The jet that leaves the top of a pool robot also pushes the machine along and presses it on to the wall, so it must leave up and to the rear, at 45 to 50° above level. This piece turns it there, and takes a reaction of about 6 N. Datum is the seat on the shell, on the axis of the pump's tube. The seat is a recess of 78 x 83 mm with 22.5 mm corners, its middle 2 mm behind the axis, with 2.8 mm screw pilots 36.5 mm behind the axis and 17 mm to each side. The loose tube, 55 mm outside and 50 mm inside, ends 0.3 mm below the seat and must not rise. The part stands in full sun and is the machine's highest point; 40,000 are needed each year.

ASA keeps its colour and toughness in the sun. The cap is a dome with 2.5 mm walls, 32 mm high, that flares into a 77 x 82 mm skirt, so it sits in the recess with about 0.5 mm all round.

The rear of the dome is cut away for the mouth. Its edge drops 26 mm over 29 mm, so the opening looks atan(29 / 26) = 48° above level. The closed front of the dome turns the rising water toward it.

Core and cavity meet in the mouth, so a two-plate mould without slides is enough. The throat narrows upward by 3° for that and leaves a blunt lip.

Two ribs inside, 1.4 mm thick, end at the seat over the tube's wall. They let the tube rise by only 0.3 mm and stay clear of its bore. The two screws sit in 7.6 mm wells in the skirt, reached from above, so a cap broken in transit is quickly changed.

CAD program (FreeCAD, mm):

```python
"""Outlet cap. Turns the jet up and to the rear; two ribs hold the pump tube down.

Drawn in its place on the robot, z up and +y to the rear: the datum, the seat on the tube's axis, is at (0, 80, 273.5).
"""

import math
import FreeCAD as App
import Part
from FreeCAD import Vector

WALL = 2.5  # of the body mouldings
DRAFT, LEAST_DRAFT = 1.0, 0.55
SIDES = (1, -1)
CLEAR = 4.0
PUMP_Y = 80
TUBE_BORE = 49
SEAT_Z, CAP_PLAN, CAP_SCREW = 273.5, [(38.5, 41, 22), (38.5, 123, 22)], (17, 116.5)
MOUTH = [(79, 306), (95, 296), (108, 280)]
CAP_SCREW_WELL = 7.6
THROAT = [(20.6, 83.4, 10), (22.4, 109.6, 5)]  # it leaves the mouth a blunt lip
SKIRT = [(273, 52, 27, 137, 3.6, 0), (275.5, 42, 37, 126, 3.6, 0), (277, 37, 43, 118, 3.6, 0.02), (279, 34, 47.5, 114, 3.6, 0.04)]
DOME = [(282.5, 32, 50.5, 111, 3.6, 0.06), (288, 29.7, 54.5, 108, 3.5, 0.08), (294.5, 26.3, 60, 104, 3.3, 0.08), (300, 22.2, 65.5, 98, 3, 0.06),
        (303.3, 16.5, 70.5, 91, 2.6, 0.04), (304.8, 9.3, 75, 85, 2.3, 0), (305.3, 2, 79, 81, 2, 0)]


def mirrored(half):
    """A whole outline from its +x half."""
    return [*half, *((-p[0], *p[1:]) for p in reversed(half))]


def outline(points, z):
    """A closed wire at height z through corners, rounded where they give a radius."""
    pieces = []
    for k, p in enumerate(points):
        at = Vector(p[0], p[1], z)
        if len(p) == 3:
            a, b = ((Vector(*points[i % len(points)][:2], z) - at).normalize() for i in (k - 1, k + 1))
            half = a.getAngle(b) / 2
            reach = p[2] / math.tan(half)
            pieces.append([at + a * reach, at + (a + b).normalize() * (p[2] / math.sin(half) - p[2]), at + b * reach])
        else:
            pieces.append([at])
    edges = []
    for this, following in zip(pieces, pieces[1:] + pieces[:1]):
        if len(this) == 3:
            edges.append(Part.Arc(*this).toShape())
        edges.append(Part.LineSegment(this[-1], following[0]).toShape())
    return Part.Wire(edges)


def inset(points, by):
    """The outline, convex and counterclockwise, moved inward."""
    flat = [Vector(p[0], p[1], 0) for p in points]
    moved = []
    for k, p in enumerate(points):
        a = (flat[k] - flat[k - 1]).normalize()
        b = (flat[(k + 1) % len(flat)] - flat[k]).normalize()
        at = flat[k] + Vector(-a.y - b.y, a.x + b.x, 0) * (by / (1 + a.dot(b)))
        moved.append((at.x, at.y, *(r - by for r in p[2:])))
    return moved


def upright(points, z0, z1, draft):
    """The outline, drawn at z0 and run up to z1; draft narrows it toward z1."""
    top = inset(points, (z1 - z0) * math.tan(math.radians(draft)))
    return Part.makeLoft([outline(points, z0), outline(top, z1)], True, True)


def rectangle(x0, x1, y0, y1):
    return [(x0, y0), (x1, y0), (x1, y1), (x0, y1)]


def polar(r, degrees):
    return r * math.cos(math.radians(degrees)), r * math.sin(math.radians(degrees))


def pair(shape):
    """The shape and its twin on the other side of the robot."""
    return [shape, shape.mirror(Vector(0, 0, 0), Vector(1, 0, 0))]


def dome_ring(z, half, front, back, square, narrow):
    full = lambda u: math.copysign(abs(u) ** (2 / square), u)
    turns = [(full(u), full(v)) for u, v in (polar(1, 90 + 15 * k) for k in range(24))]
    points = [Vector(half * u * (1 - narrow * v), (front + back + (back - front) * v) / 2, z) for u, v in turns]
    curve = Part.BSplineCurve()
    curve.interpolate(Points=points, PeriodicFlag=True)
    return Part.Wire([curve.toShape()])


def dome(t):
    """The dome flares into its skirt; the room under it widens less toward its foot."""
    if not t:
        rings = [dome_ring(*row) for row in SKIRT + DOME]
    else:
        z, half, front, back, *form = DOME[0]
        rows = [(SEAT_Z - 1, half + 5, front - 6.5, back + 4, *form), *DOME[:-1]]
        leans = [math.radians(80 * (k / (len(rows) - 1)) ** 2 + 10) for k in range(len(rows))]
        rings = [dome_ring(z - t * math.sin(a), half - t * math.cos(a), front + 1.15 * t * math.cos(a), back - t * math.cos(a), *form)
                 for (z, half, front, back, *form), a in zip(rows, leans)]
    return Part.makeLoft(rings, True, False, False, 8)


def outlet_mouth():
    curve = Part.BSplineCurve()
    curve.interpolate(Points=[Vector(-50, y, z) for y, z in MOUTH])
    rest = [MOUTH[-1], (125, MOUTH[-1][1]), (125, 310), (MOUTH[0][0], 310), MOUTH[0]]
    lines = Part.makePolygon([Vector(-50, y, z) for y, z in rest])
    return Part.Face(Part.Wire([curve.toShape(), *lines.Edges])).extrude(Vector(100, 0, 0))


def outlet_throat():
    return upright(mirrored(THROAT), SEAT_Z - 0.5, 308, 3 * DRAFT)


cap = dome(0).common(upright(mirrored(CAP_PLAN), SEAT_Z, 310, DRAFT))
for room in (dome(WALL), outlet_mouth(), outlet_throat()):
    cap = cap.cut(room)

rib = upright(rectangle(TUBE_BORE / 2 + 0.8, 40, PUMP_Y - 0.7, PUMP_Y + 0.7), SEAT_Z, 300, -LEAST_DRAFT)
rib_room = dome(WALL / 2)
cap = cap.multiFuse([r.common(rib_room) for r in pair(rib)]).removeSplitter()

well_height = 10 - WALL
well_top = CAP_SCREW_WELL / 2 + well_height * math.tan(math.radians(2 * DRAFT))
for side in SIDES:
    x, y = side * CAP_SCREW[0], CAP_SCREW[1]
    cap = cap.cut(Part.makeCone(CAP_SCREW_WELL / 2, well_top, well_height, Vector(x, y, SEAT_Z + WALL)))
    cap = cap.cut(Part.makeCylinder(CLEAR / 2, 4, Vector(x, y, SEAT_Z - 1)))

result = cap
Part.show(result)
```
